A drone's folding arm is kept level by a cross piece that slides in its hinge and stands over two noses on the arm. Fingers at both ends pull it back against a spring. 1,800 are needed a year.

Requirements, from the middle of the piece:

- It slides in slots 5.1 mm high, in two aluminium cheeks whose inner faces are 19 mm apart and outer faces 26 mm apart.
- Travel is 5 mm inward to release, and up to 1.5 mm outward as parts wear.
- The noses bear on it between 5.5 and 8.7 mm either side of the middle. A hard landing puts 600 N on the two together.
- A 4.6 mm coil spring pushes at the middle, 2 mm behind the axis. A guide rod, which slides in a hole in the hinge, has an M2.5 stud, 4.5 mm long, and holds the spring in line.
- A finger knob with an M3 thread, 8 mm deep, goes on each end and must not rub the cheeks.
- Outdoor dust and damp hands.

Six hundred newtons on two noses decides the material. Each side carries 300 N, about 4.1 mm from the middle of its cheek, so the pin sees some 1,240 N mm. At the cross hole that is roughly 130 MPa, well within hardened and tempered 42CrMo4, which also resists wear from the wedging.

It is turned from bar to 5 mm, leaving 0.1 mm in the slots. The body is 26.4 mm long, so its shoulders stand 0.2 mm outside each cheek: the knobs tighten against the pin and not against the hinge. An M3 stud, 7 mm long with a thread relief, continues at each end.

A flat, 7 mm long and 2 mm from the axis, is then milled at the middle. It gives the spring a square seat. An M2.5 thread runs right through from the flat and takes the guide rod, which also stops the pin from turning. Nickel, 5 µm thick, keeps rust off without filling the clearance.

The part in OpenSCAD (millimetres):

```openscad
// Latch pin.

$fn = 96;

M25 = 2.5;
M3 = 3;
EDGE = 0.3;  // broken edge
BLOCK_W = 26;
LATCH_D = 5;
LATCH_L = BLOCK_W + 0.4;
LATCH_STUD = 7;
LATCH_FLAT = 2;  // seat of the spring
LATCH_FLAT_W = 7;
RELIEF_W = 1.2;
M3_RELIEF_D = 2.3;

end = LATCH_L / 2 + LATCH_STUD;

module half_profile() {
    polygon([
        [0, 0],
        [LATCH_D / 2, 0],
        [LATCH_D / 2, LATCH_L / 2 - EDGE],
        [LATCH_D / 2 - EDGE, LATCH_L / 2],
        [M3_RELIEF_D / 2, LATCH_L / 2],
        [M3_RELIEF_D / 2, LATCH_L / 2 + RELIEF_W],
        [M3 / 2, LATCH_L / 2 + RELIEF_W],
        [M3 / 2, end - EDGE],
        [M3 / 2 - EDGE, end],
        [0, end]
    ]);
}

module pin() {
    difference() {
        rotate_extrude()
            union() {
                half_profile();
                mirror([0, 1]) half_profile();
            }
        translate([-LATCH_FLAT - LATCH_D / 2, 0, 0])
            cube([LATCH_D, LATCH_D + 1, LATCH_FLAT_W], center = true);
        rotate([0, 90, 0])
            cylinder(h = 2 * LATCH_D, r = M25 / 2, center = true);
    }
}

pin();
```
